A spring balancer hangs from a pin on a robot's arm, and this is the lug that it hangs by. The lug stands on the balancer's steel lid, whose flat top is 148 mm across and lies 46 mm below the pin's centre. It becomes one piece with the lid.

In it sits a spherical bearing: outer ring 62 mm across and 22 mm wide, centred on the lug; bore 40 mm; to be greased from outside. Inboard, the pin steps up to 48 mm at 14 mm from the bearing's middle and to 64 mm at 22 mm. Two M12 screws enter the lid on 62 mm radius, at 45° to the lug's plane.

The pull swings between 8 and 19 kN with every cycle, away from the pin. 400 a year.

The load is a repeated pull of up to 19 kN. A 40 mm plate in S355, rounded to 48 mm radius about the bearing, leaves 17 mm of steel on each side of the 62 mm seat: 19,000 / (2 × 17 × 40) = 14 MPa, low enough for endless cycles.

The outline widens to a 124 mm foot, which gives long welds and still fits on the lid's flat. Half the thickness is 20 mm, so the lug clears the pin's large step by 2 mm and leaves the lid's screws free.

A profile this thick is flame cut and tumbled. The bearing seat is bored only after welding, so heat cannot distort it. A 9 mm shoulder with a 56 mm hole stops the outer ring on one side and clears the 48 mm step; a circlip holds the other side. An M6 hole at the crown takes the grease nipple.

The model, in CadQuery:

```python
"""Balancer ear."""

import math
import cadquery as cq

LEAD_IN = 0.8
SNUG = 0.02
CIRCLIP_PLAY = 0.15
EYE_BEARING = (40, 62, 28)
EYE_RING_W = 22
EYE_CIRCLIP = (62, 65, 2, 5.5)
LID_TOP = -46
EYE_HALF, BALANCER_EAR_R = 20, 48
FOOT_HALF = 62
GREASE_D = 6

# where the flanks touch the round top
angle = math.atan2(LID_TOP, FOOT_HALF) + math.acos(BALANCER_EAR_R / math.hypot(FOOT_HALF, LID_TOP))
touch_x, touch_z = BALANCER_EAR_R * math.cos(angle), BALANCER_EAR_R * math.sin(angle)

thickness = 2 * EYE_HALF
ear = (
    cq.Workplane("XZ", origin=(0, EYE_HALF, 0))
    .moveTo(-FOOT_HALF, LID_TOP)
    .lineTo(FOOT_HALF, LID_TOP)
    .lineTo(touch_x, touch_z)
    .threePointArc((0, BALANCER_EAR_R), (-touch_x, touch_z))
    .close()
    .extrude(thickness)
)

# shoulder, bearing seat and circlip groove, as (radius, y)
shoulder_r = 56 / 2
seat_r = (EYE_BEARING[1] - SNUG) / 2
groove_r = EYE_CIRCLIP[1] / 2
ring_half = EYE_RING_W / 2
groove_end = ring_half + EYE_CIRCLIP[2] + CIRCLIP_PLAY
eye = (
    cq.Workplane("XY")
    .polyline([
        (0, EYE_HALF),
        (seat_r + LEAD_IN, EYE_HALF),
        (seat_r, EYE_HALF - LEAD_IN),
        (seat_r, groove_end),
        (groove_r, groove_end),
        (groove_r, ring_half),
        (seat_r, ring_half),
        (seat_r, -ring_half),
        (shoulder_r, -ring_half),
        (shoulder_r, -EYE_HALF),
        (0, -EYE_HALF),
    ])
    .close()
    .revolve(360, (0, 0, 0), (0, 1, 0))
)

# grease nipple
grease_way = (
    cq.Workplane("XY", origin=(0, 0, BALANCER_EAR_R))
    .circle(GREASE_D / 2)
    .extrude(-(BALANCER_EAR_R - EYE_BEARING[1] / 2 + 0.5))
)

result = ear.cut(eye).cut(grease_way)
```
